The removable sole under a robot vacuum's brush roller. Datum: roller axis y = 0, rearward plus; x from the robot's middle; z from the floor.

- Roller: 33 mm across, bristles from x = −82 to 64. Its end bearing, at x = −86.6 to −85, must be held up at z = 11.
- The housing spans x = −89.3 to 69.4, from y = −37.8 rearward. The rim of its roller chamber, from y = −19.4 to 19.4, comes down to z = 11. So does the duct behind it, from x = −50.4 to 44.4, back to y = 23.8.
- Its deck (z = 17 to 19) has 2.4 mm wide slots at x = −76.5 and 56.3, from y = −30 to −21.6. It has free rear edges at y = 34.5, 14 mm wide, at x = −58.5 and 51.
- A skirt faces forward at y = −19.4, down to z = 11.
- Carries a rubber wiper, 3 mm thick, at y = 19.1.
- Rides 2 mm off the floor and admits 4 mm crumbs. Side brush bristles pass below its ends: up to z = 6 at y = −20, falling to 1.5 at y = 9.5.
- Sills push it rearward with 13 N.
- Opened without tools. 60,000 a year.

The guard must glide over sills, let crumbs in and come off by hand. I mould it in ABS, which is tough enough for small snap catches.

Its ends are long ramps that fall from 9 mm to the sole at 2 mm, above the side brushes' bristles. Between them, the window's front lip stands at 4.5 mm, so a 4 mm crumb passes under it. The window is 148 × 22 mm. Two ribs at one end hold the roller's bearing up, and a groove in the sole takes the wiper.

Two rigid tongues go up through the deck's slots and slide forward over it. The guard then swings up until two square barbs click over the deck's rear edges, with 0.7 mm of hold. Each barb stands on a neck 1 mm thick and 3.5 mm long. To release it, the neck turns by 0.7 / 8.2 = 0.085 rad, a strain of about 1.2 per cent.

The 13 N from a sill goes into two stops against the skirt, not into the catches.

The model, in CadQuery:

```python
"""Guard. The roller's axis lies at y = -52 here, so the brief's y is this y plus 52; x and z are the same."""

from math import radians, tan
import cadquery as cq

DRAFT = 0.6
CORNER_R = 1
FLOOR_Z = 19
ROLLER_Y, ROLLER_Z, ROLLER_R = -52, 16.5, 16.5
HEAD_X, HEAD_Y, GUARD_X = 89.3, (-89.8, -12.3), 69.4
WINDOW = (-84, 64.3, -64.5, -42.5)
SOLE_Z, INLET_Z, GUARD_TOP = 2, 4.5, 11  # the sole behind the window, the lip in front of it
SOLE = [(HEAD_Y[0], 9), (-72, 9), (WINDOW[3], SOLE_Z), (-30, SOLE_Z)]
GUARD_REAR_Y, SQUEEGEE_Y, SQUEEGEE_T, SQUEEGEE_TOP = -21, -32.9, 3, 5.4
GRIP = (-46, 40, -29, -19.7)
CATCHES, CATCH_END, GUARD_SLOTS, SLOT_END = [(-58.5, 19), (51, 16)], -14.3, (-76.5, 56.3), -81.6  # middle and width of the two press tabs; the two front slots
CATCH_Y, CATCH_W, CATCH_BARB, TONGUE = -17.3, 12, 0.9, (3, 3.6, 1.8)  # the catches' face; reach, stem and thickness of the front tongues
CATCH_NECK, HEAD_SKIRT = 1, 2.2  # the neck on which a catch bends; the chamber's skirt, on which the guard's stops bear
CHAMBER_R = 17.2


def prism(x0, x1, y0, y1, z0, z1, lean=DRAFT):
    """A rectangle at z0, extruded to z1. It narrows on the way by lean degrees a side, and widens if that is negative."""
    length, grow = abs(z1 - z0), 0
    if lean < 0:  # drawn from its wide end
        grow = 2 * length * tan(radians(-lean))
        z0, z1 = z1, z0
    base = cq.Plane(((x0 + x1) / 2, (y0 + y1) / 2, z0), (1, 0, 0), (0, 0, z1 - z0))
    return cq.Workplane(base).rect(x1 - x0 + grow, y1 - y0 + grow).extrude(length, taper=abs(lean))


def block(x0, x1, y0, y1, z0, z1):
    return cq.Workplane("XY").box(x1 - x0, y1 - y0, z1 - z0, centered=False).translate((x0, y0, z0))


def across(points, x0, x1):
    """A section (y, z) extruded along x."""
    return cq.Workplane("YZ", origin=(x0, 0, 0)).polyline(points).close().extrude(x1 - x0)


def rod(y, z, d, x0, x1):
    return cq.Workplane("YZ", origin=(x0, y, z)).circle(d / 2).extrude(x1 - x0)


def snap_hook(width, height, thick, barb):
    """An upright arm on z = 0, its face on y = 0. The barb points to +y, catches square at height, and has a lead-in of 20 degrees."""
    lean, nose = height * tan(radians(DRAFT + 0.1)), height + 0.5 + barb / tan(radians(20))
    return across(
        [(-thick - lean, -0.5), (-lean, -0.5), (0, height), (barb, height), (barb, height + 0.5), (0, nose), (lean - thick, nose)],
        -width, width,
    ).intersect(prism(-width / 2, width / 2, -6, 6, -0.5, nose + 1))


def guard_tongue(x):
    """A rigid hook behind a front slot. It slides forward over the deck, and the guard then swings about it."""
    (reach, stem, thick), y, z = TONGUE, SLOT_END, FLOOR_Z + 0.2
    return across(
        [(y, GUARD_TOP - 0.5), (y + stem, GUARD_TOP - 0.5), (y + stem - 0.2, z + 1), (y + stem - 1.8, z + 2.6), (y - reach + 0.6, z + 2.6),
         (y - reach, z + 0.7), (y - reach + 1.2, z), (y - 0.1, z)],
        x - thick, x + thick,
    ).intersect(prism(x - thick / 2, x + thick / 2, y - 10, y + 10, GUARD_TOP - 0.5, z + 3))


def guard_catch(x, width):
    """A ribbed press tab on a thin neck. Its square barb bites harder under a pull, and lets go when the tab is pressed forward."""
    neck = GUARD_TOP - CATCH_NECK
    ribs = [(CATCH_Y - 0.2, GUARD_TOP - 0.5), (CATCH_END, GUARD_TOP - 0.5), (CATCH_END - 1.2, 5.5), (CATCH_Y, 5.5)]
    catch = block(x - width / 2, x + width / 2, GUARD_REAR_Y - 1, CATCH_END, neck, GUARD_TOP).union(
        prism(x - width / 2, x + width / 2, CATCH_Y - 0.2, CATCH_Y + 1.2, neck, 6.5)
    )
    for k in (-1, 0, 1):
        u = x + k * (width / 2 - 0.6)
        catch = catch.union(across(ribs, u - 0.6, u + 0.6))
    hook = snap_hook(CATCH_W, FLOOR_Z + 0.15 - GUARD_TOP, 1.4, CATCH_BARB)
    return catch.union(hook.rotate((0, 0, 0), (0, 0, 1), 180).translate((x, CATCH_Y, GUARD_TOP)))


SQUEEGEE_X = (1.4 - HEAD_X, GUARD_X - 1.4)


def squeegee_section(lip):
    """The strip's head fills the groove in the sole; its lip hangs below."""
    y, half = SQUEEGEE_Y, SQUEEGEE_T / 2
    return [(y + half, SOLE_Z), (y + half - 0.05, SQUEEGEE_TOP), (y - half + 0.05, SQUEEGEE_TOP), (y - half, SOLE_Z), *lip]


def make_guard():
    (x0, x1, y0, y1), (g0, g1, gy0, gy1), skirt = WINDOW, GRIP, ROLLER_Y - CHAMBER_R - HEAD_SKIRT

    hollow = (
        rod(ROLLER_Y, ROLLER_Z, 2 * CHAMBER_R + 0.2, -HEAD_X, HEAD_X)
        .intersect(across([*((y, z + 1.3) for y, z in SOLE), (-30, 20), (HEAD_Y[0], 20)], -HEAD_X, HEAD_X))
        .union(across([(-33.2, GUARD_TOP + 1), (-33, SQUEEGEE_TOP + 1.8), (-26.6, SQUEEGEE_TOP + 1.8), (-21.6, GUARD_TOP + 1)], -HEAD_X, HEAD_X))
        .intersect(prism(3.7 - HEAD_X, GUARD_X - 2, -90, -10, GUARD_TOP + 1, SOLE_Z))
    )
    # two seats for the roller's bearing
    for y in (ROLLER_Y - 14, ROLLER_Y + 14):
        hollow = hollow.cut(prism(-HEAD_X, x0, y - 0.7, y + 0.7, GUARD_TOP + 2, SOLE_Z, -DRAFT))

    # the ends are long skids, under which the side brushes pass; the lip between them lets crumbs in
    guard = (
        across([*SOLE, (GUARD_REAR_Y, 9.4), (GUARD_REAR_Y, GUARD_TOP), (HEAD_Y[0], GUARD_TOP)], -HEAD_X - 1, HEAD_X)
        .union(across([SOLE[1], (y0 - 0.6, INLET_Z), (y0, INLET_Z), (y0, GUARD_TOP), (SOLE[1][0], GUARD_TOP)], x0, x1))
        .intersect(prism(-HEAD_X, GUARD_X, -95, -10, GUARD_TOP, 0))
        .union(prism(g0, g1, gy0 - 2, gy1, SOLE_Z + 0.8, GUARD_TOP, -5))
    )
    for x, width in CATCHES:
        guard = guard.union(guard_catch(x, width))

    grip_pocket = (
        prism(g0 + 1.6, g1 - 1.6, gy0 - 0.4, gy1 - 1.6, SOLE_Z + 2.8, GUARD_TOP + 1, -5)
        .faces("<Z").edges().fillet(CORNER_R)
    )
    roller_room = rod(ROLLER_Y, ROLLER_Z, 2 * ROLLER_R + 1, x0, x1).intersect(block(x0, x1, -80, -20, SOLE_Z + 0.4, GUARD_TOP))
    guard = (
        guard.cut(hollow)
        .cut(grip_pocket)
        .cut(block(x0, x1, y0, y1, 0, GUARD_TOP))
        .cut(roller_room)
        .cut(across(squeegee_section([(SQUEEGEE_Y, 0)]), *SQUEEGEE_X))
    )
    for x in GUARD_SLOTS:
        guard = guard.cut(block(x - 1, x + 1, HEAD_Y[0] - 1, SLOT_END, 0, GUARD_TOP + 1))
    for x in (1.1 - HEAD_X, GUARD_X - 1.1):
        guard = guard.cut(block(x - 1.2, x + 1.2, HEAD_Y[0] - 1, HEAD_Y[0] + 13, 0, GUARD_TOP + 1))

    # the tongues, and two stops that bear on the housing's skirt when the floor drags the guard back
    for x in GUARD_SLOTS:
        guard = guard.union(guard_tongue(x))
    for x in (-60, 30):
        guard = guard.union(prism(x - 6, x + 6, skirt - 1.8, skirt, GUARD_TOP, GUARD_TOP + 2, 6))
    return guard


result = make_guard()
```
